A spray nozzle hangs under each motor of a crop-spraying drone. This part holds it.

Datum: the point where the motor's axis crosses the arm tube's axis; x outward along the arm, y across, z up.

1. The motor's clamp has two ears below the tube, 14 mm thick together (y = ±7) and reaching down to z = −39. M4 screws cross them at x = −18 and x = 9, z = −33; their heads are on the ear at +y, their threads in the ear at −y. They may be lengthened.
2. The nozzle's flat top, 14 mm across, belongs at x = 0, y = 0, z = −47. It has an M4 thread in its middle.
3. The nozzle weighs 14 g; an 8 mm hose pulls on it lightly.
4. Constant spray, and vibration from the motor.
5. 800 pieces a year.

The load is tiny, so the bracket should add no fasteners of its own to the arm. It hangs on the two clamp screws that are already there.

A small angle of 2 mm aluminium does it: 5052-H32, which bends without cracking and stands the spray. It is laser-cut and bent once, with a 2 mm inside radius.

The upright lies on the ear's side, 39 mm wide, with 4.5 mm holes at both screws. Two screws keep it from turning. The foot runs under the ears with its lower face at z = −47. This leaves 6 mm between foot and ears, enough for the head of the nozzle's screw. It is too little to bring in the screw or its key, so the nozzle is screwed to the bracket before the bracket goes on the arm.

The nozzle's hole is also 4.5 mm. Its edge is less than 3 mm from the start of the bend, which would pull a hole cut beforehand out of round, so it is drilled after bending.

The part in FreeCAD (millimetres):

```python
"""Nozzle bracket."""

import math
import FreeCAD as App
import Part
from FreeCAD import Vector

CLEAR = {3: 3.4, 4: 4.5, 5: 5.5}
MOUNT_EAR_T = 14
MOUNT_PINCH, MOUNT_PINCH_Z = (-45, -18, 9), -33
NOZZLE_Z, BRACKET_T = -47, 2

BRACKET_W, BRACKET_X, BRACKET_FOOT, BRACKET_BEND = 39, sum(MOUNT_PINCH[1:]) / 2, 8, 2
BRACKET_TOP = MOUNT_PINCH_Z + 5.5

y, z, t, r = MOUNT_EAR_T / 2, NOZZLE_Z, BRACKET_T, BRACKET_BEND
x0 = BRACKET_X - BRACKET_W / 2


def bend(radius):
    """A quarter arc about the bend's centre, from the foot up to the upright."""
    cy, cz = y - r, z + t + r
    k = radius * math.sqrt(0.5)
    return Part.Arc(Vector(x0, cy, cz - radius), Vector(x0, cy + k, cz - k), Vector(x0, cy + radius, cz)).toShape()


outer, inner = bend(r + t), bend(r)
section = Part.Wire([
    Part.makeLine(Vector(x0, -BRACKET_FOOT, z), Vector(x0, y - r, z)),
    outer,
    Part.makeLine(Vector(x0, y + t, z + t + r), Vector(x0, y + t, BRACKET_TOP)),
    Part.makeLine(Vector(x0, y + t, BRACKET_TOP), Vector(x0, y, BRACKET_TOP)),
    Part.makeLine(Vector(x0, y, BRACKET_TOP), Vector(x0, y, z + t + r)),
    inner,
    Part.makeLine(Vector(x0, y - r, z + t), Vector(x0, -BRACKET_FOOT, z + t)),
    Part.makeLine(Vector(x0, -BRACKET_FOOT, z + t), Vector(x0, -BRACKET_FOOT, z)),
])
bracket = Part.Face(section).extrude(Vector(BRACKET_W, 0, 0))

holes = [Part.makeCylinder(CLEAR[4] / 2, t + 2, Vector(x, y - 1, MOUNT_PINCH_Z), Vector(0, 1, 0)) for x in MOUNT_PINCH[1:]]
holes.append(Part.makeCylinder(CLEAR[4] / 2, t + 2, Vector(0, 0, z - 1)))

result = bracket.cut(holes)
Part.show(result)
```
